The upper housing of a patrol robot is a folded hood, open in front. This part closes that end against rain and helps to anchor the camera mast.

Take x from the robot's middle, y forward negative, z from the ground. The deck's top is at z = 340, the underside of the hood's top at 490. The cheeks' inner faces lean from x = ±99 at the deck to ±77 at the top. Their front edges run through (y, z) = (-146, 340), (-141, 402) and (-110, 493).

A camera shelf stands on the deck in front, with feet out to x = ±67 and back to y = -147. The camera on it reaches out to x = ±82.5 and back to y = -148.5, and is in place before the hood, with this panel in it, is lowered onto the deck. The deck has M4 threads at x = ±90.5, y = -156. Two M6 mast screws come down through the hood's top at x = ±42.5, y = -87.5, and each pulls with 100 N when someone pushes the mast. 300 a year.

One 2 mm 5052 sheet, laser-cut, folded and powder-coated, does the closing and the anchoring.

Its wall follows the cheeks' front edges, so it has a shallow bend at z = 402. Its edges run parallel to the cheeks, 0.6 mm inside them, from z = 348 past the bend up to z = 484, and it can be slid in from below. Edges cut square across the bend and tapered from there to the lip's width would leave 1.4 mm just under the bend and 3.4 mm near the top, where driven rain gets past. So they step in for the lip only at z = 484, by 3 mm, to clear the bends inside the hood's top. A dab of polyurethane sealer fills the notch, about 3 mm wide and 6 mm high, that this leaves at each upper corner. At the top it turns back into a lip about 35 mm deep under the hood. The lip has two 8.7 mm holes for pressed-in M6 nuts. The mast screws thus clamp hood and panel together, and their 100 N each is spread by the lip over the hood's underside.

At the bottom a foot turns forward onto the deck. The shelf's feet need that space, and the ears must pass the camera when the hood is lowered, so the foot is cut away to x = ±83.5. This leaves 16 mm on each side of the shelf's feet, but only 1 mm on each side of the camera. Two ears about 14 mm wide remain, each with one M4 screw. Their holes are 5.5 mm, to take up folding errors. Between them the wall runs on straight to 1 mm above the deck, parted from each ear by a 2 mm slit, and clears the shelf's feet by 1 mm. If it ended just above the ears' bends, it would leave a gap of 5 mm that driven rain can enter.

CAD program (CadQuery, mm):

```python
"""Hood front."""

import cadquery as cq

SIDES = (1, -1)
LEFT = (1, 0, 0)
THIN = 2
THICK = 3
HEAVY = 6
CLEAR = {3: 3.4, 4: 4.5, 5: 5.5, 6: 6.6}  # clearance holes
CLINCH = {3: (4.2, 6.3, 1.5), 4: (5.4, 7.9, 2), 5: (6.4, 8.7, 2), 6: (8.7, 11, 4)}  # hole, body, height
HULL_Y = 212
DECK_Z = 340
HOOD_Z = 493
HOOD_TOP_X = 80
HOOD_FOOT_X = 102
HOOD_FRONT = [(-146, DECK_Z), (-141, 402), (-110, HOOD_Z)]
FRONT_FOOT = (-164, 83.5)
COLUMN_Y = -45
FOOT_SCREWS = 85

CHEEK_LEAN = (HOOD_FOOT_X - HOOD_TOP_X) / (HOOD_Z - DECK_Z - THICK)
COLUMN_SCREWS = [(a * FOOT_SCREWS / 2, COLUMN_Y + b * FOOT_SCREWS / 2) for a in SIDES for b in SIDES]
EAR_SCREWS = [(s * 90.5, -156) for s in SIDES]


def drills(points, z, d, depth=8, above=5):
    return (
        cq.Workplane("XY", origin=(0, 0, z - depth))
        .pushPoints(points)
        .circle(d / 2)
        .extrude(depth + above)
    )


def both_halves(points):
    return [(-x, y) for x, y in points[::-1]] + points


def folded(points, t, half_width):
    """A folded sheet along X that lies to the left of a line through points (y, z)."""
    line = [cq.Vector(*p) for p in points]
    ways = [(b - a).normalized() for a, b in zip(line, line[1:])]
    lefts = [cq.Vector(-way.y, way.x) for way in (ways[0], *ways, ways[-1])]
    other = [p + (a + b) * (t / (1 + a.dot(b))) for p, a, b in zip(line, lefts, lefts[1:])]
    body = (
        cq.Workplane("YZ")
        .polyline([(p.x, p.y) for p in line + other[::-1]])
        .close()
        .extrude(half_width, both=True)
    )
    for k in range(1, len(line) - 1):
        outer, inner = (line[k], other[k]) if ways[k - 1].cross(ways[k]).z > 0 else (other[k], line[k])
        for corner, radius in ((inner, t), (outer, 2 * t)):
            body = body.edges(cq.selectors.NearestToPointSelector((0, corner.x, corner.y))).fillet(radius)
    return body


def on_line(a, b, z):
    return a[0] + (b[0] - a[0]) * (z - a[1]) / (b[1] - a[1]), z


def inside(z):
    return HOOD_TOP_X + (HOOD_Z - z) * CHEEK_LEAN - THICK - 0.6


foot, knee, top = HOOD_FRONT
under = HOOD_Z - THICK
bend = on_line(foot, knee, DECK_Z + THIN)
outward = (0, foot[1] - knee[1], knee[0] - foot[0])

# a lip under the top of the hood, and a foot that turns outward on the deck
sheet = folded(
    [(-76, under), on_line(knee, top, under), knee, bend, (FRONT_FOOT[0], DECK_Z + THIN)],
    THIN,
    HOOD_FOOT_X,
)
side = [
    (inside(DECK_Z + 8), DECK_Z),
    (inside(DECK_Z + 8), DECK_Z + 8),
    (inside(under - 6), under - 6),
    (inside(under) - 2, under - 6),
    (inside(under) - 2, HOOD_Z),
]
sheet = sheet.intersect(
    cq.Workplane("XZ").polyline(both_halves(side)).close().extrude(HULL_Y, both=True)
)

# two ears stay, beside the shelf
gap = (
    cq.Workplane(cq.Plane((0, *bend), LEFT, outward))
    .center(0, -3.5)
    .rect(2 * FRONT_FOOT[1], 13)
    .extrude(25, both=True)
)
sheet = sheet.cut(gap)

# between the ears the wall runs on, to 1 over the deck
wall = (
    cq.Workplane(cq.Plane((0, *foot), LEFT, outward))
    .center(0, 5.6)
    .rect(2 * (FRONT_FOOT[1] - THIN), 8.8)
    .extrude(-THIN)
)
sheet = sheet.union(wall)

sheet = sheet.cut(drills(COLUMN_SCREWS[1::2], HOOD_Z + HEAVY, CLINCH[6][0], 12))
sheet = sheet.cut(drills(EAR_SCREWS, DECK_Z + THIN, CLEAR[4] + 1))

result = sheet
```
